A powered wrist exerciser is strapped to the forearm by a cuff over the back of the arm. This part lies under the arm, between skin and straps, and spreads their pull.

- Datum: the arm's centre line, x toward the hand, y toward the thumb, z up.
- Skin at x = −22.5, as (y, z): (30, −2), (22, −18), (2, −25), (−14, −21.5). At x = 22: (30, 0), (22, −14), (2, −19.5), (−12, −17.5).
- A 1.5 mm foam liner goes between part and skin.
- Two straps, 10 wide and 0.7 thick, cross at x = −8 and x = 8. They must stay in place on the part, yet pull out for washing.
- The cuff covers x = −22.5 to 22; stay within that length.
- The rear strap presses with about 26 N in use, and 140 N in a rare hard push.
- Worn on skin for a session at a time; 100 a year.

The job is pressure. A bare strap over about 49 mm of arm has 490 mm² and would press with 26 / 490 = 53 kPa. A plate 37 mm long over the same width has about 1,800 mm², which brings the average to 14 kPa.

The plate follows the skin at an offset that leaves room for the liner, and tapers with the arm from rear to front. That double-fitted shape, at 100 a year, suits sintered PA12, which needs no mould. The wall is 2.5 mm. Every rim is rounded, 1 mm toward the skin and 0.4 mm outside, so that no edge digs in.

Each strap passes through a loop on the outside. Its opening is 11 mm wide and 1.3 mm high, which guides the 10 by 0.7 mm strap and lets it pull through. The loop's roof is 1.4 mm thick and 4 mm wide. The loops are sintered in one with the plate, so there is nothing to assemble.

CAD program (build123d, mm):

```python
"""Forearm plate. z = 0 is a table top, 38 mm below the arm's centre line; the sections' own z counts from that line."""

from dataclasses import dataclass
from functools import cache
from build123d import *

ARM_Z = 38  # above the table
WALL = 2.5
RIM_R, RIM_BREAK = 1, 0.4  # every rim is rounded: toward the skin, and outside
SLOT_L = 11
LINER_T = 1.5
LOOP_W, LOOP_GAP, LOOP_T, LOOP_AT = 4, 1.3, 1.4, 0.64  # on the plates, for the straps


@dataclass(frozen=True)
class Shell:
    """A shell runs straight from its rear to its front section. Sections are (y, z) from the ulnar edge over to the thumb side,
    but a plate's run from the thumb side under the arm to the ulnar edge;
    a belly carries the wearer's skin on round the underside."""

    x: tuple
    sections: tuple
    bellies: tuple = ()
    slots: tuple = ()
    radial_slot: tuple = ()  # from the edge to the slot's middle, at the rear and at the front
    ulnar_slot: float = 3
    swell: tuple = (0, 0, 1, 2, 3)  # a gentle swelling of the wall: its height, and where round the shell it starts, is full, leaves off and ends
    liner_t: float = LINER_T


CUFF = Shell(
    x=(-22.5, 22),
    sections=(((-27, -13), (-29.1, 0), (-24.8, 11), (-15, 18.8), (0, 22.6), (14.5, 20), (27.6, 13.5)),
              ((-25, -12), (-27, 0), (-24.6, 9.8), (-14.5, 18.7), (0, 21.9), (14.8, 18.6), (27.6, 13.5))),
    bellies=(((30, -2), (22, -18), (2, -25), (-14, -21.5)), ((30, 0), (22, -14), (2, -19.5), (-12, -17.5))),
    slots=(-8, 8),
    radial_slot=(3.2, 3.2),
    swell=(1.6, 3, 11, 60, 74),  # the cuff is thicker where it carries the drives; a plate has no swelling
)
HAND = Shell(
    x=(50, 91),
    sections=(((-28.4, -15.4), (-30.3, -1), (-25.3, 11.2), (-13.2, 17.7), (1, 20.5), (15, 20.7), (28.6, 17.8)),
              ((-36.8, -11.6), (-38.4, -1), (-33.1, 11), (-20, 18.3), (-4, 21.8), (14, 22.4), (31.4, 20.9))),
    bellies=(((33, 3), (27, -14), (3, -20), (-17, -19)), ((44, 2), (36, -13), (5, -17.5), (-22, -15.5))),
    slots=(62.5, 80),
    radial_slot=(2.6, 5.6),
)
PLATE = Shell(
    x=(-21, 16),
    sections=(((34, -0.4), (30.6, -13.8), (21, -23.5), (8.7, -28.1), (-4.2, -28.7), (-17.1, -24.1)),
              ((33.9, -1.1), (29.6, -12.6), (20.3, -20.2), (9.4, -23.6), (-1.6, -24.2), (-12.9, -22.1))),
)
PALM = Shell(
    x=(54, 88),
    sections=(((36.2, -12.3), (28, -20.5), (17.8, -23.8), (6, -25.3), (-6, -25.6), (-17.8, -24.3)),
              ((43.7, -12.5), (33, -20.4), (20.5, -23.2), (7, -23.6), (-7, -23.1), (-21.8, -21.4))),
    liner_t=3,
)
PLATE_UNDER = {CUFF: PLATE, HAND: PALM}


@cache
def rims(shell):
    return [Edge.make_spline([Vector(x, y, z + ARM_Z) for y, z in section]) for x, section in zip(shell.x, shell.sections)]


def share(shell, x):
    return (x - shell.x[0]) / (shell.x[1] - shell.x[0])


def girth(shell, x):
    rear, front = rims(shell)
    return rear.length + (front.length - rear.length) * share(shell, x)


def spot(shell, x, along, depth=0.0):
    """The point that lies "along" from the section's first edge (past either edge too) and "depth" under the outer face."""
    length, f = girth(shell, x), share(shell, x)
    u = min(max(along / length, 0), 1)
    rear, front = rims(shell)
    way = (rear.tangent_at(u) * (1 - f) + front.tangent_at(u) * f).normalized()
    return rear.position_at(u) * (1 - f) + front.position_at(u) * f + way * (along - u * length) + Vector(0, way.Z, -way.Y) * depth


def arch(shell, x, depth, ends=0.0, count=13):
    span = girth(shell, x) - 2 * ends
    return [spot(shell, x, ends + span * k / (count - 1), depth) for k in range(count)]


def swelling(shell, x, along):
    """How much thicker the wall is here. It fades out toward both rims."""
    height, start, full, off, end = shell.swell
    f, t = share(shell, x), max(min((along - start) / (full - start), (end - along) / (end - off), 1), 0)
    return height * 4 * f * (1 - f) * t * t * (3 - 2 * t)


def ribbon(outer, inner):
    """The face between two smooth lines."""
    return Face(Wire([Edge.make_spline(outer), Edge.make_line(outer[-1], inner[-1]), Edge.make_spline(inner[::-1]), Edge.make_line(inner[0], outer[0])]))


def wall(shell, count=25):
    """The bare shell, with its rims rounded."""
    sections = []
    for x in (shell.x[0], sum(shell.x) / 2, shell.x[1]):
        steps = [girth(shell, x) * k / (count - 1) for k in range(count)]
        sections.append(ribbon([spot(shell, x, along, -swelling(shell, x, along)) for along in steps], arch(shell, x, WALL, count=count)))
    x = sum(shell.x) / 2
    with BuildPart(mode=Mode.PRIVATE) as part:
        loft(sections)
        for depth, radius in ((WALL, RIM_R), (0, RIM_BREAK)):
            middle = spot(shell, x, girth(shell, x) / 2, depth)
            fillet(min(part.faces(), key=lambda face: face.distance_to(middle)).edges(), radius)
    return part.part


def patch(shell, x, along, depths):
    """A four-sided face, between two distances from the first edge and two depths."""
    corners = [(along[0], depths[0]), (along[1], depths[0]), (along[1], depths[1]), (along[0], depths[1])]
    return Face(Wire.make_polygon([spot(shell, x, *corner) for corner in corners]))


shell = CUFF

plate = PLATE_UNDER[shell]

def across_plate(xs, width, depths):
    return [patch(plate, x, (LOOP_AT * girth(plate, x) - width / 2, LOOP_AT * girth(plate, x) + width / 2), depths) for x in xs]

reach = SLOT_L / 2 + LOOP_T
with BuildPart() as part:
    for middle in shell.slots:
        loft(across_plate((middle - reach, middle + reach), LOOP_W, (-LOOP_GAP - LOOP_T, 1)), ruled=True)
        loft(across_plate((middle - SLOT_L / 2, middle + SLOT_L / 2), 2 * LOOP_W, (-LOOP_GAP, 2)), ruled=True, mode=Mode.SUBTRACT)
    add(wall(plate))

result = part.part
```
